Each wheel of an underwater crawler has its own gearmotor in an oil-filled enclosure, which also carries the wheel's bearing head. Design the enclosure.

Datum: outer face of the 6 mm side plate; outboard is positive.

- Plate: 48.6 mm hole, four M5 threads on a 60 mm circle.
- Gearmotor: 42 mm diameter, 117 mm long, face at −18 mm, four M4 threads on a 32 mm circle, boss 22 × 2 mm. Peak torque 15 N m.
- Bearing head: 70 mm flange seated at +6 mm; 41.9 mm spigot with O-rings, reaching in to −9 mm.
- Inner closure: 43.9 mm spigot, 18 mm long, two O-rings; behind its flange a 45.1 mm step 6.4 mm long, with three radial M3 threads 4.5 mm from the flange.
- Inner end no further than −170 mm.
- Wheel load: 145 N press and 78 N thrust, 57 mm outboard.
- Oil 0.1 bar above the sea; motor heat must reach the water.
- 40 a year.

Heat and corrosion settle the material: 6061-T6, turned and hard anodised.

The body is 48 mm outside and 44 mm inside. That leaves 1 mm of oil round the motor, and the 2 mm wall passes its heat to the sea. With pressure balanced, nothing asks for more. Its inner end is at −161 mm: motor and closure take 135 of the 143 mm behind the motor's face, and 8 mm remain for wires.

A 4 mm wall carries the gearmotor. At 15 N m its four screws take 15 / (4 × 0.016) = 234 N each. The wall's 22.1 mm pilot and the 42 mm recess for the head are cut in one chucking, so motor and wheel shaft line up.

A flange of 70 × 6 mm rests on the side plate, and the head's screws pass through it into the plate's threads.

The inner mouth is opened to 45.2 mm for 6.6 mm. The three screw holes break through there, so the O-rings pass them untouched.

CAD program (OpenSCAD, mm):

```openscad
// Wheel can. z points outboard from the gearmotor's face; the brief's datum, the side plate's outer face, is at z = 18.

$fn = 96;
eps = 0.01;

CLEAR_M3 = 3.4;
CLEAR_M4 = 4.5;
CLEAR_M5 = 5.5;
EDGE = 0.5;  // edge break
SPIGOT_PLAY = 0.1;

// a bore is wider where screw holes pierce it, so that the O-rings pass them untouched
relief_wider = 1.2;
relief_cone = 1.7;
relief_can = 6.6;

// wheel
boss_d = 22;
motor_pcd = 32;
wall = 4;
bore = 44;
can_d = 48;
can_l = 143;
recess = 42;
face = 24;
flange_d = 70;
flange_from = 18;
flange_pcd = 60;

// pod cap
screw_at = 4.5;
screws = 3;

pilot = boss_d + SPIGOT_PLAY;

function toward(from, to, distance) = from + (to - from) / norm(to - from) * distance;

// Half a section about z from (diameter, z) corners; a third number chamfers that corner.
module lathe_section(points) {
    n = len(points);
    spots = [for (p = points) [p[0] / 2, p[1]]];
    polygon([
        for (k = [0 : n - 1])
            for (spot = len(points[k]) > 2
                    ? [for (j = [k + n - 1, k + 1]) toward(spots[k], spots[j % n], points[k][2])]
                    : [spots[k]])
                spot
    ]);
}

// Section corners of a bore's wider mouth, from the sealing bore outward.
function relieved(bore, mouth, length) = [
    [bore, mouth + length + relief_cone],
    [bore + relief_wider, mouth + length],
    [bore + relief_wider, mouth, 0.3]
];

module circle_of(pcd, count, start = 0) {
    for (k = [0 : count - 1])
        rotate([0, 0, start + 360 * k / count])
            translate([pcd / 2, 0, 0])
                children();
}

// Hole that goes down from z = 0.
module plain(d, depth) {
    translate([0, 0, -depth - eps])
        cylinder(d = d, h = depth + 2 * eps);
}

module can_holes() {
    translate([0, 0, wall])
        circle_of(motor_pcd, 4, 45)
            plain(CLEAR_M4, wall);

    // holes that point at the z axis
    translate([0, 0, screw_at - can_l])
        circle_of(can_d, screws, 90)
            rotate([0, 90, 0])
                plain(CLEAR_M3, (can_d - bore) / 2 + 1);
}

module flange_holes() {
    translate([0, 0, face])
        circle_of(flange_pcd, 4, 45)
            plain(CLEAR_M5, face - flange_from);
}

module can_section() {
    lathe_section(concat(relieved(bore, -can_l, relief_can), [
        [can_d, -can_l, EDGE],
        [can_d, flange_from],
        [flange_d, flange_from, 0.3],
        [flange_d, face, 0.3],
        [recess, face, 0.8],
        [recess, wall],
        [pilot, wall],
        [pilot, 0],
        [bore, 0]
    ]));
}

difference() {
    rotate_extrude($fn = 192)
        can_section();
    can_holes();
    flange_holes();
}
```
